Where a furnace's tilting shaft leaves the vacuum chamber, two greased FKM O-rings seal it, and this part keeps them apart and supplied with grease. The bronze shaft is 59.94 mm across and can shift 0.03 mm off centre; the rings sit in a stainless steel box of 68.4 mm bore, where a gland's nose leaves 17.2 mm above the box's floor and each ring needs 5.6 mm of that length. The shaft turns 95° and back at each pour, by hand, with air at 1 bar on one side and vacuum on the other, and the part must draw out when the rings are changed; yearly need, 40.

Two rings of 5.6 mm in 17.2 mm leave 6 mm for the spacer. Air can load it with at most 0.101 × π/4 × (68.4² - 59.9²) = 86 N, so fit and grease decide the shape.

The outside is 68.2 mm, and the box guides it with 0.1 mm of play all round. The bore is 60.3 mm, 0.18 mm clear of the shaft. Even with the spacer 0.1 mm and the shaft 0.03 mm off centre, 0.05 mm remains, so it adds no friction to the hand's work.

Inside, a groove 3 mm wide and 62 mm across holds π/4 × (62² - 60.3²) × 3 = 490 mm³ of vacuum grease between the rings. 3.1 mm of wall stays behind it.

I turn it from hollow bar of CuSn12, which doesn't rust and doesn't gall in the stainless box when it is drawn out. The outer edges have 0.3 mm chamfers.

With plain faces, the spacer couldn't be pulled out past the shaft: the gaps of 0.1 mm outside and 0.18 mm inside let no hook reach behind it or into the groove. So two M2 threads go right through its length, opposite each other on a 65 mm circle and deburred, and two M2 x 20 screws can draw it from either face. The threads leave 0.5 mm of wall to the groove and 0.6 mm to the outside; a groove 63 mm across would just touch them.

CAD program (build123d, mm):

```python
"""Seal spacer. Its groove holds vacuum grease for both rings."""

from build123d import *

CUT = Mode.SUBTRACT
ROTOR_D = 60
BOX_D = 68.4
SPACER_L = 6


def raised(sketch, z0, z1, on=None, mode=Mode.ADD):
    """Extrudes a sketch from z0 to z1 of a place."""
    plane = Plane(on or Location()).offset(z0)
    extrude(plane * sketch, amount=z1 - z0, dir=plane.z_dir, mode=mode)


def boss(d, z0, z1, points=((0, 0),), on=None, mode=Mode.ADD):
    with BuildSketch() as s:
        with Locations(*points):
            Circle(d / 2)
    raised(s.sketch, z0, z1, on, mode)


def holes(d, z0, z1, points=((0, 0),), on=None):
    boss(d, z0, z1, points, on, CUT)


def outline(points):
    """A polygon; a third number rounds that corner."""
    with BuildSketch() as s:
        Polygon(*[p[:2] for p in points], align=None)
        for p in points:
            if len(p) > 2:
                fillet(s.vertices().sort_by_distance((*p[:2], 0))[0], p[2])
    return s.sketch


def turned(profile, on=None, mode=Mode.ADD):
    """Revolves a profile of (radius, z) about the z of a place."""
    on = on or Location()
    revolve(on * (Plane.XZ * outline(profile)), Axis(on), mode=mode)


def disc(d, z0, z1, edge=0.5, bore=0, on=None):
    """A turned round with both outer edges chamfered."""
    turned([(bore / 2, z0), (d / 2 - edge, z0), (d / 2, z0 + edge), (d / 2, z1 - edge), (d / 2 - edge, z1), (bore / 2, z1)], on)


with BuildPart() as p:
    disc(BOX_D - 0.2, 0, SPACER_L, 0.3, bore=ROTOR_D + 0.3)
    holes(ROTOR_D + 2, SPACER_L / 4, 3 * SPACER_L / 4)
    holes(2, 0, SPACER_L, [(0, k * 32.5) for k in (-1, 1)])  # M2, for the screws that draw it out

result = p.part
```
